- Hold two electrical plugs side by side in a motor's cable box, so that their sockets push on from above with one hand.
- Datum: the face of a mounting pad, z toward the lid; y up from the motor shaft, x sideways.
- Pad: two M3 threads at (0, 51) and (0, 59).
- Power plug: body 24 x 13, centred at x -24, z 9. Its ears snap behind a panel about 1.5 thick; a latch 6 wide stands 3 out toward the lid.
- Signal plug: nine-pole D-sub at x 24, z 9, with two M3 screw locks 25 apart.
- The panel's underside is at y 42, above a resolver.
- Room: lid at z 21.7, screw posts at x ±42, floor at z -4.5.
- Push force: 50 N by hand. 3,000 a year.

Both plugs want a thin panel square to the pad, so one strip of sheet with one bend does the job. Galvanised steel 1.52 thick suits the plug's snap ears and needs no further coating. At this volume laser cutting avoids a press tool.

The panel is 80 wide, between the screw posts, and ends at z 20.8, 0.9 under the lid. The power cut-out is 24.3 x 13.3 with a notch for the latch. The other is D-shaped, with two 3.4 holes for the screw locks.

The foot is 16 wide and takes both M3 screws in line. A 50 N push acts 24 to one side and twists the bend: 50 × 24 / (16 × 1.52²/3) = 97 MPa of shear, which leaves little margin and has to be tested. Relief cuts 1.6 wide on both sides of the foot let it bend without tearing the panel, which runs past the bend down to z -0.5.

The model, in build123d:

```python
"""Plug bracket. Holds the motor's two plugs in the box. The origin is on the motor's axis, level with the foot's underside."""

from build123d import *

CLEAR = {3: 3.4, 4: 4.5, 5: 5.5, 8: 9}
BOX_X = 128.5
PLUG_X, PANEL_H = 146.5, 42  # the height is that of the panel's underside above the shaft
BRACKET_T, BRACKET_BEND, BRACKET_W, BRACKET_LOW, BRACKET_HIGH, BRACKET_CORNER = 1.52, 1.5, 80, -0.5, 20.8, 2.5  # low and high: from its foot's underside
BRACKET_FOOT_W, BRACKET_FOOT_END, BRACKET_RELIEF, PANEL_PLAY = 16, 64, 1.6, 0.15
BRACKET_SCREWS = [(0, 51), (0, 59)]
BRACKET_PAD_T = 9
BRACKET_X = BOX_X + BRACKET_PAD_T
POWER_W = 24
POWER_T = 13
POWER_PROUD = 3
LATCH_W = 6
LATCH_H = 3
POWER_PLUG = (-24, PANEL_H + BRACKET_T + POWER_PROUD)
POST_PITCH = 25
POST_H = 4.8
SIGNAL_GAP = BRACKET_T + POST_H  # between the two flanges
SIGNAL_PLUG = (24, PANEL_H + SIGNAL_GAP / 2)


def bracket_panel():
    """The upright of the plugs' bracket, seen from below, with Y from the foot's underside toward the lid. It ends where the foot's bend begins."""
    middle, root = PLUG_X - BRACKET_X, BRACKET_T + BRACKET_BEND
    with BuildSketch() as panel:
        with Locations((0, (BRACKET_LOW + BRACKET_HIGH) / 2)):
            RectangleRounded(BRACKET_W, BRACKET_HIGH - BRACKET_LOW, BRACKET_CORNER)
        with Locations((0, root)):
            Rectangle(BRACKET_FOOT_W + 2 * BRACKET_RELIEF, 2 * root, align=(Align.CENTER, Align.MAX), mode=Mode.SUBTRACT)
        with Locations(*[(side * (BRACKET_FOOT_W + BRACKET_RELIEF) / 2, root) for side in (-1, 1)]):
            Circle(BRACKET_RELIEF / 2, mode=Mode.SUBTRACT)
        with Locations((POWER_PLUG[0], middle)):
            Rectangle(POWER_W + 2 * PANEL_PLAY, POWER_T + 2 * PANEL_PLAY, mode=Mode.SUBTRACT)
            Rectangle(LATCH_W + 4 * PANEL_PLAY, POWER_T / 2 + LATCH_H + 2 * PANEL_PLAY, align=(Align.CENTER, Align.MIN), mode=Mode.SUBTRACT)
        with Locations((SIGNAL_PLUG[0], middle)):
            add(d_shell(0.4 + PANEL_PLAY), mode=Mode.SUBTRACT)
            with GridLocations(POST_PITCH, 0, 2, 1):
                Circle(CLEAR[3] / 2, mode=Mode.SUBTRACT)
    return panel.sketch


def bracket_foot():
    """The foot, from the end of its bend."""
    start = PANEL_H + BRACKET_T + BRACKET_BEND
    with BuildSketch() as foot:
        with Locations((0, start)):
            Rectangle(BRACKET_FOOT_W, BRACKET_FOOT_END - start, align=(Align.CENTER, Align.MIN))
        fillet(foot.vertices().group_by(Axis.Y)[-1], BRACKET_CORNER)
        with Locations(*BRACKET_SCREWS):
            Circle(CLEAR[3] / 2, mode=Mode.SUBTRACT)
    return foot.sketch


def d_shell(grow):
    with BuildSketch() as shell:
        Trapezoid(17.7 + 2 * grow, 8.2 + 2 * grow, 80)
        fillet(shell.vertices(), 2.3 + grow)
    return shell.sketch


root = BRACKET_T + BRACKET_BEND
with BuildPart() as bracket:
    extrude(bracket_foot(), amount=BRACKET_T)
    extrude(Plane.XZ.offset(-PANEL_H - BRACKET_T) * bracket_panel(), amount=BRACKET_T)
    with BuildSketch(Plane.YZ):
        with Locations((PANEL_H + root, root)):
            Circle(root)
            Circle(BRACKET_BEND, mode=Mode.SUBTRACT)
            Rectangle(root, root, align=Align.MAX, mode=Mode.INTERSECT)
    extrude(amount=BRACKET_FOOT_W / 2, both=True)

result = bracket.part
```
